Our stacked battery modules join through a plug with three large contacts: two for the 400 V bus, at 25 A, and one for earth. One socket design serves all three.

It sits in a plastic tube. Let z = 0 be the tube's wire end, with z rising toward the pin. The tube's bore is 6.0 mm there and narrows evenly to 5.7 mm at its roof, z = 16. A retaining plate lies at z = -1, with a 5.9 mm hole for the socket's tail. The wire is 6 mm² stranded; its rubber seal begins at z = -9.

The mating pins are 4 mm thick and silver plated. A bus pin's metal reaches down to z = 11.5, and a 3.5 mm wide insulating cap goes on to z = 8. The earth pin is metal down to z = 8. Pins enter straight, a few times in the product's life. Plan for 120,000 a year, in air of -10 to 50 °C.

The socket must press on a 4 mm pin for years, so it needs a metal that is both springy and conductive: phosphor bronze. It is round throughout, which suits turning from bar; two crossed saw cuts then make four fingers. Silver plating matches the pins.

The fingers are 9.3 mm long and end 0.2 mm below the roof. Their mouth is bored to 3.9 mm, so a pin spreads each one by 0.05 mm. Only the first 1.5 mm grips. Behind it the bore widens to 4.1 mm, because the earth pin goes on toward the fingers' roots, where they give little and would press too hard on it. The bus pins' metal enters 4.3 mm, well past the gripping land.

A tapered seat, 6.04 mm at its thick end, is pressed into the tube. The 7.5 mm collar is trapped between tube and plate and takes the push of mating. The 5.5 mm tail has a cup, 3.6 mm wide and 5.5 mm deep, for the soldered wire.

CAD program (CadQuery, mm):

```python
"""Power socket. The tube's wire end lies at z = 3 here, so each height is 3 more than in the brief."""

from math import radians, tan
import cadquery as cq

PRESS = 0.04
PLUG_FACE = 21
PLUG_WALL = 2
TUBE_DRAFT = 0.6
TUBE_END = 3
POWER = dict(pin=4, grip=0.1, finger=5.2, seat=6, collar=7.5, barrel=5.5, wire=3.6, cup=5.5, press=PRESS)
CONTACT_COLLAR_T = 1
BARREL_L = 8
SOCKET_LAND = 6
SLIT_W = 0.4
FINGER_TIP, FINGER_ROOT, SOCKET_DEPTH, SOCKET_LEAD = PLUG_FACE - PLUG_WALL - 0.2, 9.5, 10.5, 0.2
GRIP_LAND, RELIEF_D = 1.5, 4.1  # a large socket grips at its mouth only


def contact_tail(size, seat_end, way):
    """Half section of a contact from the end of its seat: collar and solder cup."""
    collar, barrel, back, end = size["collar"] / 2, size["barrel"] / 2, seat_end + way * CONTACT_COLLAR_T, seat_end + way * BARREL_L
    return [((size["seat"] + size["press"]) / 2, seat_end), (collar, seat_end), (collar, back), (barrel, back), (barrel, end)]


def socket_contour(size):
    finger, seat = size["finger"] / 2, (size["seat"] + size["press"]) / 2
    return [(finger, FINGER_TIP), (finger, FINGER_ROOT - 0.05), (seat - SOCKET_LAND * tan(radians(TUBE_DRAFT)), TUBE_END + SOCKET_LAND), *contact_tail(size, TUBE_END, -1)]


def contact(contour, size):
    """A round contact, hollow for its wire."""
    tip, end = contour[0][1], contour[-1][1]
    return (
        cq.Workplane("XZ")
        .polyline([(0, tip), *contour, (0, end)])
        .close()
        .revolve(360, (0, 0), (0, 1))
        .faces("<Z")
        .workplane()
        .hole(size["wire"], size["cup"])
    )


def socket_relief(size):
    """Half section of the wider bore behind a large socket's mouth."""
    bore, land, floor = (size["pin"] - size["grip"]) / 2, FINGER_TIP - GRIP_LAND, FINGER_ROOT - 0.3
    return [(bore, land), (RELIEF_D / 2, land - 0.5), (RELIEF_D / 2, floor), (bore, floor)]


size = POWER

bore = size["pin"] - size["grip"]
part = (
    contact(socket_contour(size), size)
    .faces(">Z")
    .workplane(origin=(0, 0, 0))
    .cskHole(bore, bore + 2 * SOCKET_LEAD, 90, SOCKET_DEPTH)
)

slit = (
    cq.Workplane("XY", origin=(0, 0, FINGER_ROOT))
    .rect(SLIT_W, size["collar"])
    .extrude(FINGER_TIP - FINGER_ROOT)
)
part = part.cut(slit).cut(slit.rotate((0, 0, 0), (0, 0, 1), 90))

relief = cq.Workplane("XZ").polyline(socket_relief(size)).close().revolve(360, (0, 0), (0, 1))
result = part.cut(relief)
```
